The lower tank of our electrophoresis cell is set back in the middle of each end, to make room for a post outside it. This part closes the back of that recess.

It stands on the tank's flat floor. Its outer face is 154 mm from the tank's centre and meets the ends of two return walls, each 5 mm thick. The buffer faces of those walls are 68 mm apart, and this part should end flush with them. Inside the tank, an electrode bar ends 148 mm from the centre.

Normally the buffer is 19 mm deep. If the upper tank leaks, all 1.2 litres collect here and stand about 38 mm deep, and none may run over. The liquid is TBE buffer at 4 to 50 °C, and users want to see its level. Two go into each cell, so 600 a year.

A leak decides the height: 38 mm of buffer must stay in. I make the wall 43 mm high, which leaves about 5 mm above the spill.

It is a plain rectangle, 68 x 43 mm, routed from 5 mm clear cast acrylic. The buffer doesn't attack it, the level shows through, and it can be solvent-cemented to the floor and the return walls. Its length brings both ends flush with the return walls' buffer faces.

Strength doesn't set the thickness. At 38 mm depth the buffer pushes with only 0.5 x 9810 x 0.038² x 0.068 = 0.5 N. The 5 mm edge gives a cement seam 5 mm wide along the floor, and the inner face still clears the electrode bar by 1 mm. There are no holes or grooves, so the seams are the only places that could leak.

CAD program (CadQuery, mm):

```python
"""Recess wall, drawn lying flat: its length runs along X, its height along Y.

The origin is in the middle of the outer face; the buffer face is at z = 5.
"""

import cadquery as cq

BASE_W = 130
WALL_T, WALL_H, SHORT_L = 5, 43, 26
RECESS_Y = BASE_W / 2 - WALL_T - SHORT_L
length = 2 * RECESS_Y
width = WALL_H
thickness = WALL_T

result = cq.Workplane("XY").box(length, width, thickness, centered=(True, True, False))
```
